This post guides one end of a vehicle lift's crossrail and holds up the rail above it. Measure from its open mouth, on the centreline. It stands on a 254 mm square base plate, and its cap sits 2,740 mm above that plate. The crossrail's end is 76 mm wide, reaches 142 mm in and travels 1,600 mm. It carries two plastic slide blocks, 135 mm across at their widest. Their running faces are 123 mm apart at 119 mm in, and close toward the back at 19 degrees a side; they need 0.5 mm of play each. The rail presses down with 42 kN, 40 mm in from the mouth, and a block can push sideways with about 4 kN. The workshop is wet and gritty. 800 are needed a year.

The slide blocks settle the section: a channel whose walls flare at 19 degrees, so the same two walls guide the crossrail both along the vehicle and into the leg. I bend it from 5 mm S355, laser cut, with four bends, the lips first. It is 112 mm wide at the back, 217 mm at the mouth and 152 mm deep, which leaves 5 mm behind the crossrail's end.

The 38 mm lips stiffen the free edges. The opening between them is 141 mm, so the 135 mm across the blocks still passes. The inside bend radius is 10 mm, twice the thickness. The section has about 2,300 mm², so 42 kN gives only 18 MPa in direct compression, and about 25 MPa more in bending, as it acts some 45 mm off the section's centroid; 5 mm is ample for that. The leg is welded to its base and cap, then painted against the wet.

The model, in CadQuery:

```python
"""Main leg."""

from math import radians, tan
import cadquery as cq

SHEET = 5
BEND_R = 10  # inside radius in the bent sheet
MAIN_H = 2740
LEG_BACK, LEG_DEPTH, LEG_FLARE, LEG_LIP = 112, 152, 19, 38
LEG_MOUTH = LEG_BACK + 2 * LEG_DEPTH * tan(radians(LEG_FLARE))
height = MAIN_H

half = LEG_MOUTH / 2

# closed bent tube, open at both ends
leg = (
    cq.Workplane("XY")
    .polyline([(half, 0), (LEG_BACK / 2, LEG_DEPTH), (-LEG_BACK / 2, LEG_DEPTH), (-half, 0)])
    .close()
    .extrude(height)
    .edges("|Z")
    .fillet(BEND_R + SHEET)
    .faces("<Z or >Z")
    .shell(-SHEET)
)

# mouth between the two lips
mouth = cq.Workplane("XY").rect(2 * (half - LEG_LIP), 4 * SHEET).extrude(height)

result = leg.cut(mouth)
```
